Two belts, one on each side of an overhead carriage and each on a pulley of 43 mm radius, must run in step, and this piece carries the turning force from the driven shaft end to the other. Measured along the axis from the middle, the two shaft ends are 29.9 mm in diameter and reach inward to 760 mm on each side, each is joined to the piece by an 8 mm cross pin at 805 mm, and a pulley's hub begins at 871 mm on the driven side. The peak torque is 74 N m in both directions; steel strikers on the carriage pass 25 mm above the axis, the shaft turns at up to 330 rpm, and 40 are needed a year.

The strikers limit the radius to less than 25 mm. A tube of 38.1 mm outside and 4.76 mm wall leaves 6 mm of air. Stress is no issue: 74 N m gives about 11 MPa in torsion, even where the ends are bored out. Twist matters more, because it lets one belt lag. Over the 1,610 mm between the pins it is 0.6 degrees, or about half a millimetre on a pulley of 43 mm radius.

The tube's own bore, 28.6 mm, is rough and too small for the shaft ends. I ream both ends to 30 mm over 92 mm, which centres the 90 mm of shaft inside and leaves 2 mm at its tip. The wall there is still 4 mm, and each cross pin bears on it with about 70 MPa.

At 1,700 mm long the tube ends 21 mm short of the pulley's hub and 45 mm beyond each pin. Mild steel tube is sawn, reamed, cross-drilled 8 mm and painted. Pins rather than welds let the shaft come apart when a belt is changed.

The part in build123d (millimetres):

```python
"""Carriage torque tube."""

from functools import cache
from build123d import *

CROSS_PIN = 8
UCF206 = (30, 108, 83, 13, 40.2, 10)  # bore, square, bolt spacing, flange, overall height, bolt
STEEL = "mild steel S235"
GREY = "#d3d5d9 paint"
X, Y, Z = Vector(1, 0, 0), Vector(0, 1, 0), Vector(0, 0, 1)
SIDES = (-1, 1)  # near, far
BASE = (Align.CENTER, Align.CENTER, Align.MIN)
STUB_DEPTH = 90
X_TUBE, X_PIN_Y = (38.1, 4.76, 850), 805  # diameter, wall, half length
X_TUBE_SEAT = (UCF206[0], STUB_DEPTH + 2)
pieces = {}


def listed(entry):
    def register(make):
        folder = make.__name__.removeprefix("make_")
        pieces[folder.replace("_", " ").capitalize()] = entry if "bought" in entry else {"folder": folder, **entry}
        return cache(make)
    return register


def made(finish, material=STEEL, **more):
    return listed({"material": material, "finish": finish, **more})


def at(origin, z=Z, x=None):
    """A place: its origin, and where its z and x point."""
    return Plane(origin, x_dir=x or (Y if abs(Vector(z).X) > 0.99 else X), z_dir=z).location


def boss(d, height, spots=((0, 0, 0),), way=Z, mode=Mode.ADD):
    with Locations(*[at(p, way) for p in spots]):
        Cylinder(d / 2, height, align=BASE, mode=mode)


def bore(d, depth, spots=((0, 0, 0),), way=-Z):
    boss(d, depth, spots, way, Mode.SUBTRACT)


@made(GREY)
def make_carriage_torque_tube():
    d, wall, half = X_TUBE
    with BuildPart() as part:
        boss(d, 2 * half, [(0, 0, -half)])
        bore(d - 2 * wall, 2 * half, [(0, 0, half)])
        for s in SIDES:
            bore(*X_TUBE_SEAT, [(0, 0, s * half)], -s * Z)
            bore(CROSS_PIN, d, [(d / 2, 0, s * X_PIN_Y)], -X)
    return part.part


result = make_carriage_torque_tube()
```
